Body of a 16 A, 250 V panel socket: it guides the plug, holds the contact carrier and carries a sprung lid. Datum: panel face z = 0, forward positive; barrel axis x = y = 0, y up. Sizes in mm.
- Panel: 45 hole, four M5 on a 47 square. Gasket 55 square, corners R4, 2 thick, squeezed by a fifth.
- Plug: bore 44.3 to 45.5 from z = 8 to the rim at 46; 6 key at y = -22.5, keyway reaching -25.8.
- Carrier: 43.8 base seated at z = 5.5, keyed by a 6 wide nose in the keyway up to z = 8, 38.4 spigot, 39 × 1.5 O-ring; clamped by a 44.4 cover at z = -2.
- Lid block: 22.2 wide, on a 5 pin at y = 33.6, z = 34.5; pin 31 long, head 7 × 2. At 112 degrees its heels land 9 below the pin, x = ±8.9 to 11.1. Shut, the lid's skirt lands on the rim; the foam seal inside it reaches radius 23.3 round the bore.
- Spring leg, 20 N, on the barrel at x = 7.9.
- Loads: 150 N axially, 50 N on the lid.
- IP44, -25 to 40 °C; 100,000 yearly; two slides, half-degree draft.

The bore decides the moulding direction. Drawn along the barrel with half a degree of draft, it runs from 44.3 at the floor to 45.0 at the rim, within the range. Two side slides form the barrel's outside and the ears' outer sides.

PA6 V0 is flame retardant and, without glass, tough enough for the press fit: holes of 4.9 for the 5 pin stretch by about 2%. The ears stand 22.8 apart, giving the lid 0.3 a side, and the right one is sunk for the pin's head. Ledges inside them catch the lid's heels.

The barrel wall is about 2.5. The 57.5 square flange is 7.5 thick but cored from behind to a 2 mm front, with collars round the screws. A 1.6 recess squeezes the gasket by 0.4 before the lip lands. The O-ring's gland is 1.1 deep, a squeeze of 27%. A 44.4 ring centres the housing in the panel and takes the cover's clamping.

CAD program (FreeCAD, mm):

```python
"""Housing."""

import FreeCAD as App
import Part
from FreeCAD import Vector
from math import cos, radians, sin, tan

DRAFT, BORE_DRAFT = 0.6, 0.5
SLOPE = tan(radians(DRAFT))
WALL = 2
PLAY = 0.2
ROOT_R = 0.6
FLANGE, FLANGE_T, FLANGE_R, FLANGE_EDGE = 57.5, 7.5, 5, 1
FIX_PITCH, FIX_D = 47, 5.5
SHOULDER = 5.5  # seat of the insert
RING_R, RING_BORE_R, RING_END = 22.2, 19.6, -2  # centring ring
GLAND_R = 21.1
GLAND_DEPTH = 1.1
GASKET = 55
GASKET_R = 4
GASKET_SEAT = 1.6
BEAD_R = 24.5  # rib that presses the gasket
RIM, BORE_R, BARREL_R = 46, 22.5, 24.9  # the bore closes to 44.3 at the floor, for a shroud of 43.5
COLLAR_R, COLLAR_L = 25.1, 10
SADDLE = 30  # degrees to each side over which the collar runs back between the ears
KEY_AT, KEY_R = 22.5, 3.7  # 6.6 wide at the floor, for a key of 6
BULGE_R, BULGE_STEP, BULGE_L, BULGE_RAMP = 6.2, 0.8, 13, 2.5
PANEL_L, PANEL_H, PANEL_Z, PANEL_DEPTH = 10.5, 21, 24.5, 0.3
HINGE_Y, HINGE_Z = 33.6, 34.5
EAR_IN, EAR_WEB, EAR_OUT, EAR_R = 11.4, 14.4, 16.6, 5.2
EAR_FRONT, EAR_BACK = 85, -19  # where the straight edges leave the round top
EAR_H, EAR_EDGE, BORDER_FRONT, BORDER_BACK = 17, 0.8, 3, 4.8
PIN_HOLE = 4.9
HEAD_D = 7
HEAD_H = 2
STOP_X, STOP_W, STOP_BACK = 10.6, 3.4, 3  # ledges inside the ears on which the lid's heels land
KNUCKLE_R = 6
HEEL_R, HEEL_L = 9, 9

X, Z = Vector(1, 0, 0), Vector(0, 0, 1)


def polar(x, r, angle, along=0):
    """The point at r and angle about the hinge, moved along the tangent there."""
    a = radians(angle)
    return Vector(x, HINGE_Y + r * cos(a) - along * sin(a), HINGE_Z + r * sin(a) + along * cos(a))


def turned(*profile):
    """A solid of revolution about Z, from (r, z) corners."""
    points = [Vector(r, 0, z) for r, z in profile]
    return Part.Face(Part.makePolygon(points + points[:1])).revolve(Vector(), Z, 360)


def drafted(d, root, tip, draft=DRAFT):
    """A round boss or hole of diameter d at its root, drafted toward its tip."""
    length = abs(tip - root)
    return Part.makeCone(d / 2, d / 2 - length * tan(radians(draft)), length,
                         Vector(0, 0, root), Vector(0, 0, 1 if tip > root else -1))


def rounded(size, r, z):
    """The outline of a square with rounded corners."""
    a, b = size / 2, size / 2 - r
    k = b + r * cos(radians(45))
    edges = []
    for angle in (0, 90, 180, 270):
        turn = App.Rotation(Z, angle)
        p = [turn.multVec(Vector(x, y, z)) for x, y in ((a, -b), (a, b), (k, k), (b, a))]
        edges += [Part.makeLine(p[0], p[1]), Part.Arc(p[1], p[2], p[3]).toShape()]
    return Part.Wire(edges)


def block(size, r, root, tip, taper=1):
    """A square block with rounded corners, tapered from its root to its tip."""
    inset = abs(tip - root) * tan(radians(taper))
    return Part.makeLoft([rounded(size, r, root), rounded(size - 2 * inset, r - inset, tip)], True, True)


def ear_outline(x, inset):
    """The outline of the ear at x, moved inward by inset."""
    r = EAR_R - inset
    back = (HINGE_Z - FLANGE_T + FLANGE_EDGE - inset + r * sin(radians(EAR_BACK))) / cos(radians(EAR_BACK))
    foot = polar(x, r, EAR_FRONT, EAR_H - inset / tan(radians(EAR_FRONT / 2)))
    heel = polar(x, r, EAR_BACK, -back)
    start, end = polar(x, r, EAR_BACK), polar(x, r, EAR_FRONT)
    top = Part.Arc(start, polar(x, r, (EAR_BACK + EAR_FRONT) / 2), end).toShape()
    sides = Part.makePolygon([end, foot, Vector(x, foot.y, heel.z), heel, start])
    return Part.Wire([top] + sides.Edges)


def web_outline(x, inset):
    """The area inside the raised border at x, moved inward by inset."""
    front_r, back_r = EAR_R - BORDER_FRONT - inset, EAR_R - BORDER_BACK - inset
    points = [polar(x, front_r, EAR_FRONT), polar(x, front_r, EAR_FRONT, 20),
              Vector(x, HINGE_Y - 20, HINGE_Z - 35),
              polar(x, back_r, EAR_BACK, -35), polar(x, back_r, EAR_BACK)]
    return Part.makePolygon(points + points[:1])


def ear():
    """The right ear: a web with a raised border and a boss round the pin."""
    root = EAR_IN - 0.5
    inset = (EAR_OUT - root) * tan(radians(1))
    body = Part.makeLoft([ear_outline(root, 0), ear_outline(EAR_OUT, inset)], True, True)
    body = body.makeFillet(EAR_EDGE, [e for e in body.Edges
                                      if e.BoundBox.XMin > EAR_OUT - 0.01 and e.BoundBox.YMax > HINGE_Y])

    depth = EAR_OUT - EAR_WEB
    inset = depth * tan(radians(2))
    pocket = Part.makeLoft([web_outline(EAR_OUT, 0), web_outline(EAR_WEB, inset)], True, True)
    boss = Part.makeCone(EAR_R - PLAY, EAR_R - PLAY + inset, depth, Vector(EAR_OUT, HINGE_Y, HINGE_Z), -X)
    body = body.cut(pocket.cut(boss))
    body = body.cut(Part.makeCylinder(PIN_HOLE / 2, EAR_OUT + 1, Vector(0, HINGE_Y, HINGE_Z), X))

    # Drafted inner side
    inside = Part.Face(Part.makePolygon([
        Vector(0, 0, 0),
        Vector(EAR_IN - HINGE_Z * SLOPE, 0, 0),
        Vector(EAR_IN + (RIM - HINGE_Z) * SLOPE, 0, RIM),
        Vector(0, 0, RIM),
        Vector(0, 0, 0),
    ])).extrude(Vector(0, 50, 0))
    return body.cut(inside)


def ledge(x):
    """A stop ledge centred on x, drafted on all sides."""
    top = HINGE_Y - HEEL_R + (HINGE_Z - FLANGE_T - HEEL_L) * SLOPE
    end = HINGE_Z - STOP_BACK
    sections = []
    for z, inset in ((FLANGE_T, 0), (end, (end - FLANGE_T) * SLOPE)):
        w = STOP_W / 2 - inset
        y1, y2 = top - KNUCKLE_R + inset, top - inset
        points = [Vector(x - w, y1, z), Vector(x + w, y1, z), Vector(x + w, y2, z), Vector(x - w, y2, z)]
        sections.append(Part.makePolygon(points + points[:1]))
    return Part.makeLoft(sections, True, True)


collar, bulge = RIM - COLLAR_L, RIM - BULGE_L
key = Vector(0, -KEY_AT, 0)

# Flange
housing = block(FLANGE, FLANGE_R, FLANGE_T, 0)
housing = housing.makeFillet(FLANGE_EDGE, [e for e in housing.Edges if e.CenterOfMass.z > FLANGE_T - 0.01])
housing = housing.cut(block(GASKET + 2 * PLAY, GASKET_R, 0, GASKET_SEAT))  # recess for the gasket
core = block(FLANGE - 2 * WALL, FLANGE_R - WALL, 0, SHOULDER)  # cored from behind
core = core.makeFillet(ROOT_R, [e for e in core.Edges if e.CenterOfMass.z > SHOULDER - 0.01])
housing = housing.cut(core)
for x in (-FIX_PITCH / 2, FIX_PITCH / 2):
    for y in (-FIX_PITCH / 2, FIX_PITCH / 2):
        at = Vector(x, y, 0)
        housing = housing.fuse(drafted(FIX_D + 2 * WALL, SHOULDER, GASKET_SEAT).translated(at))
        housing = housing.cut(drafted(FIX_D + 2 * FLANGE_T * SLOPE, 0, FLANGE_T).translated(at))
housing = housing.fuse(turned((0, GASKET_SEAT), (BEAD_R + 0.8, GASKET_SEAT), (BEAD_R + 0.9, SHOULDER), (0, SHOULDER)))
housing = housing.fuse(drafted(2 * RING_R, GASKET_SEAT, RING_END)).removeSplitter()

# Barrel with its front collar, and the bulge round the keyway
housing = housing.fuse(drafted(2 * (COLLAR_R + (RIM - FLANGE_T) * SLOPE), FLANGE_T, RIM)).removeSplitter()
neck_r = 0.5
start, end = Vector(BARREL_R, 0, FLANGE_T + neck_r), Vector(BARREL_R + neck_r, 0, FLANGE_T)
middle = Vector(BARREL_R + neck_r * (1 - cos(radians(45))), 0, FLANGE_T + neck_r * (1 - sin(radians(45))))
sides = Part.makePolygon([end, Vector(BARREL_R + 1, 0, FLANGE_T), Vector(BARREL_R + 1, 0, collar + 0.5),
                          Vector(BARREL_R, 0, collar - 0.5), start])
neck = Part.Face(Part.Wire([Part.Arc(start, middle, end).toShape()] + sides.Edges))
neck = neck.revolve(Vector(), Z, 360 - 2 * SADDLE)
housing = housing.cut(neck.rotated(Vector(), Z, 90 + SADDLE)).removeSplitter()
thin = BULGE_R - BULGE_STEP
housing = housing.fuse(turned((0, FLANGE_T), (thin, FLANGE_T), (thin, bulge - BULGE_RAMP),
                              (BULGE_R, bulge), (BULGE_R, RIM), (0, RIM)).translated(key))
housing = housing.fuse(drafted(2 * thin, SHOULDER, SHOULDER - WALL).translated(key)).removeSplitter()
housing = housing.makeFillet(0.5, [e for e in housing.Edges if e.CenterOfMass.z > RIM - 0.01])

# Sunk panel on the right side
panel = Part.makeBox(COLLAR_R, PANEL_H, PANEL_L, Vector(0, -PANEL_H / 2, PANEL_Z - PANEL_L / 2))
panel = panel.makeFillet(1, [e for e in panel.Edges if e.BoundBox.XLength > COLLAR_R / 2])
housing = housing.cut(panel.cut(Part.makeCylinder(BARREL_R - PANEL_DEPTH, RIM)))

# Stop ledges and ears; the pin's head is sunk in the right one
housing = housing.fuse([ledge(-STOP_X), ledge(STOP_X)]).removeSplitter()
right = ear()
housing = housing.fuse(right).fuse(right.mirror(Vector(), X)).removeSplitter()
housing = housing.cut(Part.makeCylinder((HEAD_D + PLAY) / 2, HEAD_H, Vector(EAR_OUT, HINGE_Y, HINGE_Z), -X))

# Bore, keyway and the O-ring's gland
housing = housing.cut(drafted(2 * BORE_R, RIM, SHOULDER, BORE_DRAFT))
housing = housing.cut(drafted(2 * KEY_R, RIM, SHOULDER).translated(key))
housing = housing.cut(drafted(2 * GLAND_R, SHOULDER, SHOULDER - GLAND_DEPTH))
housing = housing.cut(drafted(2 * RING_BORE_R, SHOULDER, RING_END))

result = housing.removeSplitter()
Part.show(result)
```
